The cabinet under a tube-cutting machine has a low member along its front and another along its back. A truck's forks lift the whole machine under these two.

Requirements, with heights from the floor:
- It joins two legs of 60 x 40 mm steel tube whose facing sides are 1,310 mm apart. The legs are 40 mm deep, and the member lies flush with them front and back.
- The door openings begin at 175 mm. Corner gussets below each end have their upper edges at 115 mm.
- A post of 60 x 40 mm tube stands on its middle, and a cross rail 60 mm high meets its inner side there.
- Make 240 a year.
- Lifting load: half of 380 kg, or 1,860 N, which may all come at the middle of the length.

Lifting is the hard case here. If the forks bear at the middle and the legs hang on the ends, the moment is 1,860 x 1,310 / 4 = 609,000 N mm. Tube of 60 x 40 x 3 mm, standing on its narrow side, has a section modulus of about 8,700 mm³, so the stress is 70 N/mm². S235 yields at 235, and this sum leaves out the help of the post and gussets.

The height of 60 mm fills the space between gussets and door opening, and the width of 40 mm matches the legs. Closed tube also gives the forks a flat underside and the post a flat seat.

The piece is sawn square to 1,310 mm, because it butts against the flat sides of the legs. S235 suits the welding, and the paint goes on afterwards.

The model, in OpenSCAD:

```openscad
// Sill. Drawn standing on its left end: Z runs along its length, and +X is up in the machine.

$fn = 96;

eps = 0.01;
CABINET_L = 1430;
// the tube's height, width, wall and outer corner radius
SECTION_H = 60;
SECTION_W = 40;
SECTION_WALL = 3;
SECTION_R = 4.5;
OPENING_X = [SECTION_H / 2, CABINET_L / 2 - SECTION_H];

module rounded_rect(width, height, radius) {
    offset(r = radius)
        square([width - 2 * radius, height - 2 * radius], center = true);
}

module box_tube(width, height, wall, radius, length) {
    difference() {
        linear_extrude(length)
            rounded_rect(width, height, radius);
        translate([0, 0, -eps])
            linear_extrude(length + 2 * eps)
                rounded_rect(width - 2 * wall, height - 2 * wall, radius - wall);
    }
}

module frame_tube(length) {
    box_tube(SECTION_H, SECTION_W, SECTION_WALL, SECTION_R, length);
}

frame_tube(2 * OPENING_X[1]);
```
